When the stop button of a garden robot is struck, the lid over its keypad must jump open by itself. This part lifts the lid.

- The lid weighs about 50 g, with its centre 55 mm from the hinge, and opens 90°.
- It must still press lightly on the open lid.
- Hinge pin: 3 mm in diameter, with 11 mm of it free beside the hinge lug.
- Room round the pin's axis: 3.8 mm in radius; 12 mm along the pin.
- With the lid shut, the fixed deck lies 6.6 mm below the axis, and the lid's underside about 5 mm above it. Both run away from the hinge on the same side.
- Damp air, some rain; no upkeep.
- 15,000 a year.

The lid's weight asks for 0.05 × 9.81 × 55 = 27 N mm at the hinge. A torsion coil round the pin fits the narrow room and acts through the full 90°.

I bend it from 0.9 mm stainless spring wire. The coil's mean diameter is 5.2 mm: 4.3 inside clears the 3 mm pin, and 6.1 outside fits the 7.6 mm room. About 10.4 turns at 1 mm pitch take 11.4 mm along the pin.

That many turns keep it soft. Its rate is 193,000 × 0.9⁴ / (64 × 5.2 × 11) = 35 N mm per radian, so it loses 54 N mm as the lid opens. Wound to keep 30 N mm then, it starts at 84, and the wire sees 32 × 84 / (π × 0.9³) = 1,170 MPa, which hard-drawn spring wire can take.

Both legs are straight, 16 mm long and spread slightly, one on the deck and one under the lid.

The model shows the spring wound, as it lies under the shut lid, with 18° between its legs. Bent to that shape it would not push at all. The 84 N mm take 90 × 84 / 54 = 140° of winding, so the unloaded spring must be made with its legs 18 + 140 = 158° apart.

The model, in CadQuery:

```python
"""Lid spring, drawn wound as it lies under the shut lid; unloaded, its legs stand 158 degrees apart."""

import cadquery as cq

LID_SPRING_WIRE = 0.9
LID_SPRING_R = 2.6
LID_SPRING_TURNS = 10
LID_SPRING_PITCH = 1
LID_SPRING_LEG = 16
LID_SPRING_SPREAD = 9.2


def lid_spring_path():
    """About its own axis z; both legs point along -x, spread a little."""
    turns = LID_SPRING_TURNS + 0.5 - 2 * LID_SPRING_SPREAD / 360
    helix = cq.Wire.makeHelix(LID_SPRING_PITCH, turns * LID_SPRING_PITCH, LID_SPRING_R)
    coil = helix.rotate(cq.Vector(0, 0, 0), cq.Vector(0, 0, 1), LID_SPRING_SPREAD - 90).Edges()[0]
    first, last = (cq.Vector(way.x, way.y, 0).normalized() * LID_SPRING_LEG for way in (coil.tangentAt(0), coil.tangentAt(1)))
    start, end = coil.positionAt(0), coil.positionAt(1)
    return cq.Wire.assembleEdges([cq.Edge.makeLine(start - first, start), coil, cq.Edge.makeLine(end, end + last)]), start - first, first


path, foot, way = lid_spring_path()
result = (
    cq.Workplane(cq.Plane(origin=foot, xDir=cq.Vector(0, 0, 1), normal=way))
    .circle(LID_SPRING_WIRE / 2)
    .sweep(path, isFrenet=True, transition="transformed")
)
```
